The tilting cradle of a welding positioner is a box, and its right wall must take both the 40 mm trunnion it swings on and the toothed sector that drives it with up to 1,120 N m. In mm from the tilt axis (rearward, up), the box's floor begins at −131 and its top ends at 99, its back lies from 89 to 101 behind the axis, a 70 mm square trunnion block sits against the inner face, a front cover lies at −87 with M5 screws at heights −113, −14 and 85, and the sector brings M10 screws at (±60, 12) and (±60, −85) and 10 mm dowels at (±60, −60). A fixed pinion's teeth turn 228 from the axis, the trunnion's bearing carries up to 3.8 kN of the work's weight (500 kg × 423/546), and 300 machines are built a year.

Everything on this wall lies in one plane, so it is a flat plate, laser cut from 12 mm S235, 221 × 230 mm. Its farthest corner swings 187 mm from the axis, well inside the pinion's 228.

The thickness follows from the threads. The M5 cover screws go into the front edge, where 12 mm leaves 3.5 mm of metal on each side, and the M10 sector screws get 12 mm of thread.

The drive's torque enters here, as a push of 5.2 kN on the sector's teeth. The sector turns past the fixed pinion, so the push passes up to 226 mm from the dowels' midpoint, with the table tilted 90° forward. The dowels stand 120 mm apart; if they took all of it, the twist would load each with 5,200 × 226 / 120 = 9.8 kN. With the push itself, one could carry about 12.4 kN and press on its hole with 12,400 / (12 × 10) = 103 MPa, under half of S235's yield of 235 MPa.

The trunnion's bore and the sector's holes are finished only after the cradle is welded. Welding pulls the plates, and holes made before it would leave the trunnion out of line and the sector off centre. The dowel holes are 0.03 mm under size, so the dowels stay in the cheek.

The part in OpenSCAD (millimetres):

```openscad
// Right cheek. x = 0 is its inner face and z = 0 the tilt axis's height;
// y runs rearward from 16 in front of the tilt axis, which lies at y = TILT_Y.
// TILT_Z, CRADLE_BOTTOM, CRADLE_TOP and COVER_SCREWS are heights above the shop floor.

$fn = 96;

SIDES = [-1, 1];  // in front of the axis, behind it
PLATE = 12;
EDGE_THREAD = 14;  // M5 in a plate's edge
TIGHT = 0.03;  // the dowels' holes are so much under size
TILT_Y = 16;
TILT_Z = 464;
TRUNNION_D = 40;
SECTOR_SCREWS = [for (a = SIDES, b = [12, -85]) [a * 60, b]];
SECTOR_DOWELS = [for (a = SIDES) [a * 60, -60]];
CRADLE_FRONT = -71;
CHEEK_REAR = 150;
CRADLE_BOTTOM = 333;
CRADLE_TOP = 563;
COVER_SCREWS = [351, 450, 549];  // heights
eps = 0.01;

// Holes through the plate, at [y, z] from the trunnion's axis
module plate_holes(places, d) {
    for (at = places)
        translate([-eps, TILT_Y + at[0], at[1]])
            rotate([0, 90, 0])
                cylinder(d = d, h = PLATE + 2 * eps);
}

// Threaded holes in the plate's front edge
module edge_holes(heights, d, depth) {
    for (z = heights)
        translate([PLATE / 2, CRADLE_FRONT - eps, z - TILT_Z])
            rotate([-90, 0, 0])
                cylinder(d = d, h = depth + eps);
}

difference() {
    translate([0, CRADLE_FRONT, CRADLE_BOTTOM - TILT_Z])
        cube([PLATE, CHEEK_REAR - CRADLE_FRONT, CRADLE_TOP - CRADLE_BOTTOM]);
    plate_holes([[0, 0]], TRUNNION_D);
    edge_holes(COVER_SCREWS, 5, EDGE_THREAD);
    plate_holes(SECTOR_SCREWS, 10);
    plate_holes(SECTOR_DOWELS, 10 - TIGHT);
}
```
